Design the frame that closes the top of a medical cart's steel skeleton and carries its plastic top cover. It slopes up 12° to the rear; x runs from the cart's middle and y up the slope. Six 40 mm square posts end under it at x ±263 and y 48, 551 and 1054. The cover, about 150 N with its fittings, stands on four feet that take 4.8 mm screws from below at (70, 40), (180, 40) and (±150, 1048). An upright column of 127 mm passes at (−119, 181) and must stay free. Three arm cables cross at x −172 to −66, y 342 to 354; other leads and tubes drop at (−150, 400), (20, 400), (−104, 858) and near (150, 165) and (150, 220). The side panels' inner faces are at x ±307. Fifty are needed yearly, and hands reach past the edges during service.

Everything that meets this frame lies in one sloping plane, so it can be a single flat plate. I cut it by laser from 5 mm S235, which welds to the posts. One plate brings all six post heads into one plane, where separate bars would have to be lined up as well. It has no tabs or marks for the posts, so a jig must still hold them at their x and y for welding.

It is 610 mm wide and runs from y 18 to 1076, so every post head lies fully under it. Three windows let the cables through and save weight. The middle one begins at y 330, just ahead of the arm's cables. The side strips are 70 mm wide over the 40 mm posts, and a 50 mm cross strip between the rear windows ties the middle pair.

The column's hole is 137 mm. The column crosses the sloping plate at an angle, so the gap is 5 mm at its sides but only 2 mm at the front. That still keeps the arm's movement from the cover. The cover's screws get 5.5 mm holes, which leave some play for a formed plastic cover. The edges, which the model leaves sharp, are broken by 0.3 mm with a deburring tool after the laser, because hands and cables pass them.

The model, in FreeCAD:

```python
"""Top frame."""

import FreeCAD as App
import Part
from FreeCAD import Vector

CLEAR = {2: 2.4, 2.5: 2.9, 3: 3.4, 4: 4.5, 5: 5.5, 6: 6.6, 8: 9, 10: 11, 12: 13.5, 16: 17.5}


def pos(x, y, z=0):
    return App.Placement(Vector(x, y, z), App.Rotation())


def turn(axis, angle):
    return App.Placement(Vector(), App.Rotation(axis, angle))


X_AXIS = Vector(1, 0, 0)
Z_AXIS = Vector(0, 0, 1)
FROM_Y = turn(X_AXIS, 90)


def flat_piece(face, thick, *holes):
    """A plate on z = 0; holes: (places, diameter)."""
    plate = face.extrude(Vector(0, 0, thick))
    drills = [Part.makeCylinder(d / 2, thick + 2, Vector(at.Base.x, at.Base.y, -1)) for places, d in holes for at in places]
    return plate.cut(drills)


def oblong(x, y, radius):
    """A rectangle between the two values of x and of y, with rounded corners."""
    left, right = x[0] + radius, x[1] - radius
    low, high = y[0] + radius, y[1] - radius
    corners = [
        (Vector(left, low, 0), 180, 270),
        (Vector(right, low, 0), 270, 360),
        (Vector(right, high, 0), 0, 90),
        (Vector(left, high, 0), 90, 180),
    ]
    sides = [
        (Vector(left, y[0], 0), Vector(right, y[0], 0)),
        (Vector(x[1], low, 0), Vector(x[1], high, 0)),
        (Vector(right, y[1], 0), Vector(left, y[1], 0)),
        (Vector(x[0], high, 0), Vector(x[0], low, 0)),
    ]
    edges = []
    for (centre, start, end), (a, b) in zip(corners, sides):
        edges.append(Part.makeCircle(radius, centre, Z_AXIS, start, end))
        edges.append(Part.makeLine(a, b))
    return Part.Face(Part.Wire(edges))


def disc(d, x=0, y=0):
    return Part.Face(Part.Wire(Part.makeCircle(d / 2, Vector(x, y, 0))))


def pierced(face, *windows):
    return face.cut(list(windows)).Faces[0]


ARM_TILT = 30  # the arm leans toward the cart's front
RING_AT = (-119, 74, 1134)  # middle of the seam between base and shoulder
BASE_HEIGHT = 185
FOOT = pos(*RING_AT) * turn(X_AXIS, ARM_TILT) * pos(0, 0, -BASE_HEIGHT)
PANEL_TOP = 850
TOP_SLOPE = 12
TOP = pos(0, 0, PANEL_TOP + 2) * turn(X_AXIS, TOP_SLOPE)  # the plane of the top cover's rim
TOP_HALF = 304
TOP_FRONT = pos(0, 8, 0) * turn(X_AXIS, -23) * FROM_Y  # the front and rear walls in the rim's frame; z looks out, y up
TOP_REAR = pos(0, 1080, 0) * turn(Z_AXIS, 180) * turn(X_AXIS, -8) * FROM_Y
FLOOR_Z = 155
FLOOR_THICK = 20
FRAME_SHEET = 5
DECK_Z = FLOOR_Z + FLOOR_THICK
ARM_PLATE_THICK = 20
PEDESTAL_D = 127
ARM_PLATE = FOOT * pos(0, 0, -ARM_PLATE_THICK)
PEDESTAL_AT = pos(ARM_PLATE.Base.x, ARM_PLATE.Base.y, DECK_Z)
COVER_FEET = {"Front": (TOP_FRONT, (70, 180)), "Rear": (TOP_REAR, (-150, 150))}  # the wall, and x along it
FOOT_REACH = 32


def cover_feet(name):
    """In the rim's frame: on the rim under the wall's outer face, with y looking inward."""
    wall, places = COVER_FEET[name]
    return [pos(x, wall.Base.y) * turn(Z_AXIS, 180 * (name == "Rear")) for x in places]


TOP_FRAME_HOLES = [at * pos(0, FOOT_REACH) for name in COVER_FEET for at in cover_feet(name)]


def make_top_frame():
    """The top cover's feet stand on it."""
    ring = oblong((-TOP_HALF - 1, TOP_HALF + 1), (18, 1076), 6)
    windows = oblong((-235, 235), (330, 540), 20), oblong((-235, 235), (590, 1010), 20), oblong((20, 235), (80, 290), 20)
    at = (TOP.inverse() * PEDESTAL_AT * pos(0, 0, 715)).Base
    return flat_piece(pierced(ring, disc(PEDESTAL_D + 10, round(at.x), round(at.y)), *windows), FRAME_SHEET, (TOP_FRAME_HOLES, CLEAR[5]))


result = make_top_frame()
Part.show(result)
```
